A cart's mast stands on its foot plate above a steel base plate. Soft sealing foam lies between the two and must be squeezed to exactly 4 mm. Something firm has to set that gap and carry the mast's forces.

- Datum: the mast's middle; x forward, y left.
- The foot is a cross: one arm 96 mm along x by 146 mm along y, the other 56 by 196 mm.
- The foam can be cut out to suit, but must still seal under the foot's whole rim.
- Six M6 screws pass through at x = ±38, y = -40, 0 and 40.
- Cables come up through an opening 28 x 60 mm, corners R10, centred at x = -8.
- A push on the mast brings 152 N m about y.
- Spilled water may reach the rim.
- It is laid in place before the mast; 300 a year.

The gap has to stay at 4 mm under tight screws and a rocking mast, so this is a solid plate. 4 mm 5052 aluminium sheet has the thickness already and doesn't rust if water gets in. It is laser-cut and tumbled.

The outline is 88 x 134 mm. That leaves at least 4 mm of foam under the rim of the foot's broad arm. A longer pad would resist the mast better but eat into the seal. With the edge at x = 44, the screws on the far side pull on a lever of 38 + 44 = 82 mm. Three of them share 152 / 0.082 = 1,850 N, about 620 N each.

Round holes at x = ±38 would leave only 2.7 mm of metal to the edge. The 6.6 mm holes are therefore slots open to the edge. The middle has the same 28 x 60 mm opening as the cables' way.

The part in build123d (millimetres):

```python
"""Foot pad."""

from build123d import *

CLEAR = {3: 3.4, 4: 4.5, 6: 6.6, 8: 8.4}
CABLE_WAY, CABLE_WAY_X = (28, 60, 10), -8  # from the mast's middle
GASKET_FITTED = 4
FOOT_PAD = (88, 134)  # it stands in the gasket, and takes the screws' force
FOOT_SCREWS = [(x, y) for x in (-38, 38) for y in (-40, 0, 40)]

with BuildPart() as pad:
    with BuildSketch():
        RectangleRounded(*FOOT_PAD, 3)
        with Locations((CABLE_WAY_X, 0)):
            RectangleRounded(*CABLE_WAY, mode=Mode.SUBTRACT)
        for x, y in FOOT_SCREWS:  # open to the edge
            SlotCenterPoint((2 * x, y), (x, y), CLEAR[6], mode=Mode.SUBTRACT)
    extrude(amount=GASKET_FITTED)

result = pad.part
```
